The main wheels of a 200 kg aircraft hang on one springy aluminium bow, 100 mm wide and 19.05 thick, which crosses under two frame tubes 250 mm apart. This part holds the bow up against one tube, with a thin pad between. The bow is stressed most just here and may not be drilled or notched. In the tube above, two M8 threads point down, 59 mm ahead of the bow's centreline and 59 behind; the tube is 19 mm wide. If one wheel lands alone with 4.0 kN, the bow pulls down on the far tube with 7.2 kN. Wheel drag also tries to slide and twist it. Stones and water hit the underside. Two on each aircraft, 24 a year.

A U-shaped saddle grips the bow from below, with one bolt ahead of it and one behind, so the spring keeps its full section.

It is laser-cut from 19.05 mm 7075-T6 plate, as wide as the tube above it. The profile is 136 mm long and 32 high, with a 102 mm opening that leaves the bow 1 mm on each side. Its legs stop 1 mm below the bow's top, so the bolts squeeze the bow and not the legs; otherwise the bow could slide under drag.

Across the opening the base is 14 mm deep. Spread over the bow's width, 7.2 kN bends it with 122 N·m over 622 mm³, or 197 MPa, against a yield near 500. Tightening bends it more: at 24 N·m each bolt pulls with about 15 kN, and the base bows away from the spring's middle and bears near its edges, some 12 mm from the bolts. With the landing's 3.6 kN a bolt on top, 18.6 kN gives 223 N·m and 359 MPa, which still holds; the bolts should get no more than that torque.

The two 9 mm holes run the full height of the legs and are drilled after cutting. At least 3.5 mm of metal stays beside them. Paint protects the part.

The part in CadQuery (millimetres):

```python
"""Bow saddle."""

import cadquery as cq

CLEAR = {3: 3.4, 4: 4.5, 5: 5.5, 6: 6.6, 8: 9, 10: 11, 12: 13}
BOW_THICK = 19.05
BOW_WIDTH = (100, 62)
BOW_BOLT_PITCH, BOW_PAD = 118, (20, 136)  # the bolts pass ahead of and behind the bow, which is clamped and not drilled
SADDLE_THICK, SADDLE_BASE, SADDLE_PLAY = 19.05, 14, 1
SADDLE_HIGH = SADDLE_BASE + BOW_THICK - SADDLE_PLAY  # its legs stop short of the pad, so the bolts squeeze the bow

half = BOW_WIDTH[0] / 2 + SADDLE_PLAY
window = (
    cq.Workplane("XY", origin=(0, 0, SADDLE_BASE))
    .box(SADDLE_THICK, 2 * half, SADDLE_HIGH, centered=(True, True, False))
    .edges("|X and <Z")
    .fillet(SADDLE_PLAY)
)

saddle = (
    cq.Workplane("XY")
    .box(SADDLE_THICK, BOW_PAD[1], SADDLE_HIGH, centered=(True, True, False))
    .edges("|X")
    .fillet(1)
    .cut(window)
    .faces("<Z")
    .workplane(origin=(0, 0, 0))
    .pushPoints([(0, -BOW_BOLT_PITCH / 2), (0, BOW_BOLT_PITCH / 2)])
    .hole(CLEAR[8])
)

result = saddle
```
